The telescopic mast of a pallet stacker stands on a foot at each side. The fixed channel rests on it for good; the moving one lands on it when the mast is down. We need 400 a year.

Datum: the mast's centre in length, the truck's centre line in width, the floor in height; mm.

- Both channels are 110 x 45 with 15 mm walls and end at height 75. The fixed one covers 325 to 370 in width, the moving one 277 to 322, each with its back outward.
- A chassis web's face stands at 190 in width, and a cross plate's face 55 behind the datum.
- Two rollers of 79.6 diameter, centred in length, come down to height 62.2 (width 324 to 353) and 70.2 (width 276 to 305).
- At worst the moving channel lands with 13.3 kN.

Both channels end at one height, so a single flat plate can carry them: 15 mm S235, laser-cut, its top at 75. It measures 110 by 185, from the web's face to 5 beyond the fixed channel, which leaves a land for the weld.

The rollers reach up to 12.8 below that top. A window of 68 x 80 lets them dip in. At the plate's top the lower roller is 58 long, so it clears the ends by about 5. The window stops 6 short of the moving channel's flanges, which therefore land on solid plate: 13.3 kN on 1,350 mm² is 10 MPa.

The narrowest strip beside the window is 21 wide. Taken as built in at both ends over 80, with half the load in its middle, it sees about 84 MPa. The plate is tumbled, then welded to web, cross plate and channel.

CAD program (FreeCAD, mm):

```python
"""Mast foot. Drawn on the +y side, with its underside on z = 0, which lies 60 above the floor. Both uprights stand on it, and the lowest rollers dip into its window."""

import FreeCAD as App
import Part
from FreeCAD import Vector

FORK_Y = 190
FORK_W = 180
FORK_T = 6
RIB_T = 15
RIB_Y = FORK_W / 2 - FORK_T - RIB_T / 2
CHANNEL_W = 110
CHANNEL_T = 15
OUTER_Y = 370
ARM_Y = FORK_Y + RIB_Y + RIB_T / 2
PLATE = 10
WEB_Y = 180
SHELF_T = 15


foot = Part.makeBox(CHANNEL_W, OUTER_Y + 5 - (WEB_Y + PLATE), SHELF_T, Vector(-CHANNEL_W / 2, WEB_Y + PLATE, 0))

window = Part.makeBox(68, OUTER_Y - CHANNEL_T - 1 - ARM_Y, SHELF_T + 2, Vector(-34, ARM_Y, -1))
window = window.makeFillet(6, [e for e in window.Edges if e.BoundBox.ZLength > SHELF_T])

result = foot.cut(window)
Part.show(result)
```
